- The last gear of an actuator, fast on the ball screw. It also forms the screw's rear journal.
- Datum: screw axis, rear face of the teeth z = 0, +z forward.
- Pinion: 17 teeth, module 1, 20°, 36 mm away, from z −1.5 to 8.7. Ratio 55 to 17.
- Screw: 12 mm with two flats 10 mm apart, from z 5 forward; M10x1 thread behind. An M10 locknut, 16 mm across flats, seats at z 3 and clamps the gear against a brake hub at z 19.5.
- Bronze bush: 20.05 mm bore when loose, which closes to about 20 mm when it is pressed into the housing; z 9.5 to 17.
- Thrust bearing: its standing washer, 20 mm bore, lies from z 17.5 to 18.5 and needs centring. The gear enters it blind.
- 224 rpm, 6.8 N m at worst, greased.
- 20,000 a year.

Teeth, flats and hub can all be pressed along one axis, so sintered steel gives the form without cutting. It is hardened, and only hub and lead-in are ground.

At 6.8 N m the tooth force is 6.8 / 0.0275 = 247 N. On 8 mm wide teeth of module 1 that bends the root to about 75 MPa.

A 19.96 mm hub runs through the bush and on to z 19.5. It therefore carries the screw, centres the bearing's washer and meets the brake hub in one piece. A cone on its end, 0.4 x 1 mm, finds the washer.

The two-flat bore runs the hub's whole length, so 14.5 mm of it sits on the screw's flats. The peak pressure there is about 64 MPa.

At the back the locknut sits in a recess, 28 mm wide and 3 mm deep, which leaves room for a socket. The web beside it keeps 5 mm.

The part in build123d (millimetres):

```python
"""Output gear. A cone leads its hub into the rear thrust bearing."""

import math
from build123d import *

SECOND_M = 1
OUTPUT_TEETH = 55
GEAR_BACKLASH = 0.05
OUTPUT_Z = -26.5
OUTPUT_T = 8
OUTPUT_WEB = 5
NUT_ROOM_D = 28
THRUST_T = 4
HUB_D = 20
COLLAR_T = 5
RING_WEB = 7.5
LINING_T = 1.5
BRAKE_MID_Z = 6.5
RING_OFFSET = COLLAR_T / 2 + LINING_T
BRAKE_FRONT_Z, BRAKE_REAR_Z = (BRAKE_MID_Z + way * (RING_OFFSET + RING_WEB + THRUST_T) for way in (1, -1))
HUB_REAR_Z = BRAKE_REAR_Z + 2
GEAR_HUB, GEAR_LEAD = (HUB_D - 0.04, OUTPUT_T, HUB_REAR_Z - OUTPUT_Z), (0.4, 1)  # on the output gear; it is the screw's journal
DRIVE_D = 12
DRIVE_AF = 10


def polar(radius, angle):
    return radius * math.cos(math.radians(angle)), radius * math.sin(math.radians(angle))


def circles(d, z=0, places=((0, 0),)):
    with BuildSketch(Plane.XY.offset(z)) as sketch:
        with Locations(*places):
            Circle(d / 2)
    return sketch.sketch


def double_d(d, across, z=0):
    """A round with two flats."""
    with BuildSketch(Plane.XY.offset(z)) as sketch:
        Circle(d / 2)
        Rectangle(2 * d, across, mode=Mode.INTERSECT)
    return sketch.sketch


def gear_outline(module, teeth, shift=0, backlash=GEAR_BACKLASH):
    """20 degree involute teeth, the first on +x."""
    pitch, pressure = module * teeth / 2, math.radians(20)
    base, root, tip = pitch * math.cos(pressure), pitch - (1.25 - shift) * module, pitch + (1 + shift) * module
    thick = module * (math.pi / 2 + 2 * shift * math.tan(pressure)) - backlash

    def half_angle(r):
        roll = math.acos(min(base / r, 1))
        return math.degrees(thick / 2 / pitch + math.tan(pressure) - pressure - math.tan(roll) + roll)

    low, step = max(base, root), 360 / teeth
    with BuildSketch() as sketch:
        with BuildLine():
            for angle in (k * step for k in range(teeth)):
                for side in (-1, 1):
                    ThreePointArc(*(polar(r, angle + side * half_angle(r)) for r in (low, (low + tip) / 2, tip)))
                    if low > root:
                        Line(*(polar(r, angle + side * half_angle(low)) for r in (root, low)))
                CenterArc((0, 0), tip, angle - half_angle(tip), 2 * half_angle(tip))
                CenterArc((0, 0), root, angle + half_angle(low), step - 2 * half_angle(low))
        make_face()
    return sketch.sketch


hub = GEAR_HUB[0]
lead = GEAR_LEAD

with BuildPart() as part:
    extrude(gear_outline(SECOND_M, OUTPUT_TEETH), OUTPUT_T, dir=(0, 0, 1))
    extrude(circles(hub, OUTPUT_T), GEAR_HUB[2] - OUTPUT_T)
    if lead:
        chamfer(part.edges().sort_by(Axis.Z)[-1], *lead, reference=part.faces().sort_by(Axis.Z)[-1])
    extrude(circles(NUT_ROOM_D), OUTPUT_T - OUTPUT_WEB, mode=Mode.SUBTRACT)
    extrude(double_d(DRIVE_D, DRIVE_AF), GEAR_HUB[2], mode=Mode.SUBTRACT)

result = part.part
```
